- The rail runs along one side of a cleaning robot's upper frame and carries the side covers.
- Datum: y from the robot's nose, z from the floor, x from the centreline.
- It joins the outer faces (x 345) of two 30 mm square steel posts, centred at y 340 and 1307.
- Cover brackets sit on its top face at z 640 and are held by M6 screws from above, at x 360 and y 440, 1000 and 1260. There is no access from below or inside.
- On one side a battery slides out underneath; its top is at z 603.
- Someone may lean on the covers: 500 N sideways, at worst midway between the posts.
- A small steel bracket for the cover's rear corner sits on its outer face, from y 1292 back.
- 600 a year, the same piece for left and right.

A square tube suits a rail that is pushed sideways and screwed into from above. I take 30 × 30 × 3 mm in S235, sawn to 997 mm so that it laps the full width of both posts, to which it is welded.

The lean gives 500 × 967 / 4 = 121 N·m. With a section modulus of about 2,400 mm³ that is 50 MPa. The screw holes lie in the middle of the top face, near the neutral axis for that push, so they cost little.

The underside comes to z 610 and leaves 7 mm over the battery.

Nobody can hold a nut inside a closed tube, so the three M6 points get blind rivet nuts. Their 9 mm holes are countersunk to 10.4 mm; the heads lie flush and the brackets sit flat. They are 115, 675 and 935 mm from the front end. A 4.5 mm hole in the underside lets the weld gases out.

The model, in build123d:

```python
"""Lower rail, drawn along Z from its front end (y 325 on the robot), with its top face toward +Y and the tube's middle on the Z axis."""

import math
from build123d import *

HIGH = (Align.CENTER, Align.CENTER, Align.MAX)
CUT = Mode.SUBTRACT
RIVET_NUT = (9, 10.4, 13)  # M6 rivet nuts in tubes: hole, countersunk head, length
TUBE, TUBE_WALL, TUBE_R = 30, 3, 5
POST_Y = (340, 1307)
SIDE_LUG_Y = (1000, 1260)
LOW_LUG_Y = 440


def sind(a):
    return math.sin(math.radians(a))


def cosd(a):
    return math.cos(math.radians(a))


LOW_RAIL_Y = (POST_Y[0] - TUBE / 2, POST_Y[1] + TUBE / 2)
length = LOW_RAIL_Y[1] - LOW_RAIL_Y[0]
nuts = [y - LOW_RAIL_Y[0] for y in (LOW_LUG_Y, *SIDE_LUG_Y)]
mitre = 0

with BuildPart() as bar:
    with BuildSketch():
        RectangleRounded(TUBE, TUBE, TUBE_R)
        RectangleRounded(TUBE - 2 * TUBE_WALL, TUBE - 2 * TUBE_WALL, TUBE_R - TUBE_WALL, mode=CUT)
    extrude(amount=length + TUBE * bool(mitre))
    if mitre:
        split(bisect_by=Plane((0, 0, length), z_dir=(0, -sind(mitre), cosd(mitre))), keep=Keep.BOTTOM)
    for z, d, way in [(z, RIVET_NUT[0], 1) for z in nuts] + [(70, 4.5, -1)]:
        with Locations(Plane((0, way * TUBE / 2, z), z_dir=(0, way, 0))):
            Cylinder(d / 2, TUBE_WALL + 1, align=HIGH, mode=CUT)
            if way > 0:
                Cone(d / 2, RIVET_NUT[1] / 2, (RIVET_NUT[1] - d) / 2, align=HIGH, mode=CUT)

result = bar.part
```
